A rear foot of a motorcycle's engine guard is an upright plate welded on the end of a tube. This part stiffens the corner between them, so that the plate can't nod up and down.

- The tube is 25 mm across. The datum is its open front end, at the top of the tube.
- The plate's front face is 110 mm back. It is upright, but seen from above it lies 7.9° off square to the tube.
- The plate reaches 25.5 mm above the tube's top, in a lobe that narrows to about 9 mm at its tip. 20 mm above the tube it is still about 16 mm wide.
- A cross screw passes through the tube's sides 15 mm from the datum; its head and nut must stay free.
- The tube's front 45 mm is slit underneath. The screw pinches it on a 19.8 mm spigot, which slides into the 20 mm bore.
- Nodding moment: 20 Nm.
- It is welded to tube and plate, and sees mud and salt. 600 a year.

Nodding puts the joint's top and bottom in push and pull, so height counts. A fin standing 20 mm above the tube at the plate raises the depth from 25 to 45 mm, and the force of the couple falls from 800 to about 440 N.

A flat 4 mm plate of S355, laser cut, is enough. It stands upright over the tube's centre line, so the screw's head and nut at the sides stay free. It runs almost the tube's whole length, starting 2 mm from the open end. There it stands opposite the slit, so the tube's sides can still close on the spigot. Welding can draw the bore in, so a spigot is tried in it afterwards, and the bore is eased if it binds. Its top falls from 20 to 14 mm toward the front and ends in a slope with a rounded corner.

The rear edge is cut square, although the plate slants. The fin is therefore 109.7 mm to the datum, just short of the plate's near side. The gap opens to about 0.6 mm across the thickness, and the weld fills it.

The part in FreeCAD (millimetres):

```python
"""Fin, lying on its side: x runs back from the datum and y up. Its thickness runs from z = 0, and is centred over the tube when fitted."""

import FreeCAD as App
import Part
from FreeCAD import Vector

plate_t = 4
socket_length = 110
fin_length = socket_length - 0.3  # to the near edge of the slanting foot plate
fin_outline = [(2, 0), (fin_length, 0), (fin_length, 20), (12, 14)]
thickness = plate_t

points = [Vector(x, y, 0) for x, y in fin_outline]
outline = Part.makePolygon(points + points[:1])
fin = Part.Face(outline).extrude(Vector(0, 0, thickness))

corner = Vector(12, 14, thickness / 2)
corner_edge = min(fin.Edges, key=lambda e: e.CenterOfMass.distanceToPoint(corner))
result = fin.makeFillet(5, [corner_edge])

Part.show(result)
```
